A thin nylon foot shell needs a stiff backbone, bonded into its wall with 0.2 mm of epoxy. Datum is the ankle axis, on the foot's centre line. The backbone's inner face has to lie 51.6 mm out on both sides at the ankle, 41.8 mm out at the foot's waist 63 mm ahead, and about 50 mm out 136 mm ahead, where it ends. Behind the heel the two sides meet 142 mm back. On each side a hinge leaf bears on the inner face, held by M4 screws on the axis and at 19 and 28 mm from it, on two lines: 12 degrees below rearward, and 12 degrees forward of straight down. A spring pulls up with 255 N at a point 152 mm behind the axis, shared by both sides, and the ball of the foot reacts it. The shell stiffens the backbone along its whole length. Sweat gets in. We build 20 a year.

One continuous strip avoids any joint between the ball, the hinges and the heel. I cut it flat by water jet from 1.5 mm 7075-T6, because a laser leaves fine cracks in this alloy's edges, and here the edges carry the most stress at every step. I smooth them along their length, and then roll the strip: in and out again round the waist, in a long 130 mm bow behind the ankle, and round a 16 mm radius at the heel.

Standing on edge, it is deep in the direction of the load. At the root of the heel arms, 38 mm behind the axis, it is about 31 mm high: 127 N × 114 mm / (1.5 × 31² / 6) = 60 MPa. Over the arch the shoe leaves it much less height. There it depends on the bonded shell to share the bending, and that place must be tested.

The screw holes are 4.5 mm, and a 9 mm wide slot behind the axis saves weight between the two lines of screws. Anodising gives the epoxy a key.

The model, in build123d:

```python
"""Foot truss. One bent strip, from the ball of the foot through both hinges to the lever's tip: it carries the ankle's moment."""

from math import cos, degrees, radians, sin
from build123d import *

ANKLE_Z = 85  # ankle axis above the sole
BOND = 0.2  # the epoxy's line between metal and a sintered face
M4_CLEAR = 4.5
LEAF_T = 3
LOWER_Y = 43.5  # inner face of the lower leaf: 5 clear of each ankle bone
UPPER_Y = LOWER_Y + LEAF_T + 0.2
BUSH_FLANGE_T = 1
WASHER_T = 0.8
WASHER_Y = UPPER_Y + LEAF_T + BUSH_FLANGE_T + 0.1  # the bush's flange runs on a washer
EAR_Y = WASHER_Y + WASHER_T  # inner face of the foot truss
EAR_T = 1.6
FOOT_TRUSS_T = 1.5
SLEEVE_FLANGE_T = 0.5
EAR_SLEEVE_L = BOND + EAR_T + SLEEVE_FLANGE_T
HEAD_Y = EAR_Y + FOOT_TRUSS_T + EAR_SLEEVE_L
SCREWS_AT = (19, 28)  # from the pivot, along each arm of the hinge leaf
LEAF_DROOP = 12  # the lower leaf's arms are turned down and forward by this angle
WAIST_X, WAIST_RUN = -11, 18  # ahead of the hinge the truss turns in, runs straight, and turns out again round the foot's waist
WAIST_IN, WAIST_IN_R, WAIST_OUT, WAIST_OUT_R = 16, 25, 23, 100
EAR_TOP, EAR_REAR = 7.5, 13
FOOT_FRONT_EDGE = [(-15, EAR_TOP), (-24, -4), (-36, -28), (-56, -45), (-85, -54), (-118, -65), (-134, -74), (-148, -79), (-166, -80)]  # x, z
TOE_X = -160
FOOT_TRUSS_EDGE = [(-136, -77.5), (-118, -74.5), (-95, -68.5), (-70, -62.5), (-45, -51), (-20, -37), (2, -32), (20, -28), (38, -25.5)]  # its lower edge, which stands on a ledge
FOOT_TRUSS_WINDOW = [(14, -14), (20, -15), 9]  # a slot: its middle, one end and its width
CLASP_X = 124
CLASP_LEDGE = 4
LEVER = 152  # ankle axis to the eye bolt
LEVER_ROOT, LEVER_R, LEVER_TURN, LEVER_TIP_R = 35, 130, 31, 16  # in plan, the truss's inner face: a bow, a straight and the tip
LEVER_ROWS = [  # the shell's heel arm, to which the truss is bonded: run along the truss from the root, bottom, top, thickness of the arm
    (-27, -22, 5, 1), (0, -27, 6.5, 5), (28, -25, 6, 9), (55, -23, 7, 11.5), (80, -20.5, 9, 13), (100, -17, 9.5, 14), (114, -11.5, 9.5, 16), (124, -9.5, 9.5, 17.5)]


def polar(radius, angle):
    return Vector(radius * cos(radians(angle)), radius * sin(radians(angle)))


LEVER_BOW = radians(LEVER_TURN) * LEVER_R
LEVER_STRAIGHT = (EAR_Y - LEVER_R + (LEVER_R - LEVER_TIP_R) * cos(radians(LEVER_TURN))) / sin(radians(LEVER_TURN))
LEVER_RUN = LEVER_BOW + LEVER_STRAIGHT + radians(90 - LEVER_TURN) * LEVER_TIP_R


def on_lever(run, out=0):
    """A place in plan on the foot truss's inner face, or so far outside it, and the angle by which it has turned in."""
    bow = degrees(min(max(run, 0), LEVER_BOW) / LEVER_R)
    straight = min(run, 0) + min(max(run - LEVER_BOW, 0), LEVER_STRAIGHT)
    turn = bow + degrees(max(run - LEVER_BOW - LEVER_STRAIGHT, 0) / LEVER_TIP_R)
    centre = Vector(LEVER_ROOT, EAR_Y - LEVER_R) + polar(LEVER_R - LEVER_TIP_R, 90 - bow) + polar(straight, -bow)
    return centre + polar(LEVER_TIP_R + out, 90 - turn), turn


WAIST_RUNS = [radians(WAIST_IN) * WAIST_IN_R, WAIST_RUN, radians(WAIST_OUT) * WAIST_OUT_R]


def on_waist(run, out=0):
    """The same ahead of the hinge, with the run measured forward from WAIST_X."""
    first, straight, second = (min(max(run - sum(WAIST_RUNS[:k]), 0), length) for k, length in enumerate(WAIST_RUNS))
    turned_in = degrees(first / WAIST_IN_R)
    turn = turned_in - degrees(second / WAIST_OUT_R)
    centre = Vector(WAIST_X, EAR_Y - WAIST_IN_R) + polar(WAIST_IN_R + WAIST_OUT_R, 90 + turned_in) + polar(straight, 180 + turned_in)
    return centre + polar(WAIST_OUT_R - out, 270 + turn) + polar(run - first - straight - second, 180 + turn), turn


def lever_plan(out):
    """All that lies inside the foot truss's inner face, or inside a line so far outside it."""
    root, bow, bowed, straight, tip = (on_lever(run, out)[0] for run in (0, LEVER_BOW / 2, LEVER_BOW, LEVER_BOW + LEVER_STRAIGHT, LEVER_RUN))
    inward, outward = ([on_waist(sum(WAIST_RUNS[:k]) + share * WAIST_RUNS[k], out)[0] for share in (0, 0.5, 1)] for k in (0, 2))
    toe, _ = on_waist(WAIST_X - TOE_X, out)
    with BuildSketch() as plan:
        with BuildLine():
            Line(toe, outward[2])
            ThreePointArc(outward)
            Line(outward[0], inward[2])
            ThreePointArc(inward)
            Line(inward[0], root)
            ThreePointArc(root, bow, bowed)
            Line(bowed, straight)
            mirror(about=Plane.XZ)
            ThreePointArc(straight, tip, (straight.X, -straight.Y))
            Line(toe, (toe.X, -toe.Y))
        make_face()
    return plan.sketch


def lever_edges(inset):
    """The lower and the upper edge of an arm's flat side, as x and z."""
    return [[(on_lever(row[0], FOOT_TRUSS_T)[0].X, row[k] + way * inset) for row in LEVER_ROWS[2:-1]] for k, way in ((1, 1), (2, -1))]


def foot_truss_bed(play=0):
    """All that lies over the foot truss's lower edge and behind its toe end, seen from the side."""
    lower = [(x, z + (CLASP_LEDGE if x > CLASP_X else 0.8)) for x, z in lever_edges(0)[0]]
    toe = FOOT_TRUSS_EDGE[0][0] - play
    with BuildSketch(Plane.XZ) as outline:
        with BuildLine():
            edge = Spline(*[(x - play * (x < WAIST_X), z - play) for x, z in (*FOOT_TRUSS_EDGE, *lower)])
            Polyline(edge @ 1, (LEVER, lower[-1][1] + 2 - play), (LEVER, 2 * EAR_TOP), (toe, 2 * EAR_TOP), edge @ 0)
        make_face()
    return outline.sketch


def foot_truss_top():
    """All that lies under its upper edge, which follows the shell's."""
    _, upper = lever_edges(0.8)
    with BuildSketch(Plane.XZ) as outline:
        with BuildLine():
            front = Spline(FOOT_FRONT_EDGE)
            Line(front @ 0, (EAR_REAR, EAR_TOP))
            top = Spline((EAR_REAR, EAR_TOP), (LEVER_ROOT, LEVER_ROWS[1][2] - 0.8), *upper)
            Polyline(top @ 1, (LEVER, upper[-1][1]), (LEVER, -ANKLE_Z), (FOOT_FRONT_EDGE[-1][0], -ANKLE_Z), front @ 1)
        make_face()
        fillet(outline.vertices().filter_by(lambda v: abs(v.X - FOOT_FRONT_EDGE[0][0]) < 0.1), 8)
    return outline.sketch


def lower_screws(side):
    """The lower leaf's four screws in a hinge plane."""
    return [Vector(-side * p.X, p.Y) for arm in (0, -90) for p in (polar(r, arm - LEAF_DROOP) for r in SCREWS_AT)]


def foot_truss_openings():
    """The hinge's screw holes, and a window where the ear bears little."""
    with BuildSketch(Plane.XZ) as openings:
        SlotCenterPoint(*FOOT_TRUSS_WINDOW)
        with Locations((0, 0), *lower_screws(-1)):
            Circle(M4_CLEAR / 2)
    return openings.sketch


inner, outer, edges, openings = lever_plan(0), lever_plan(FOOT_TRUSS_T), (foot_truss_bed(), foot_truss_top()), foot_truss_openings()
with BuildPart() as truss:
    extrude(outer, amount=ANKLE_Z, both=True)
    extrude(inner, amount=ANKLE_Z, both=True, mode=Mode.SUBTRACT)
    for outline in edges:
        extrude(outline, amount=2 * HEAD_Y, both=True, mode=Mode.INTERSECT)
    extrude(openings, amount=2 * HEAD_Y, both=True, mode=Mode.SUBTRACT)

result = truss.part
```
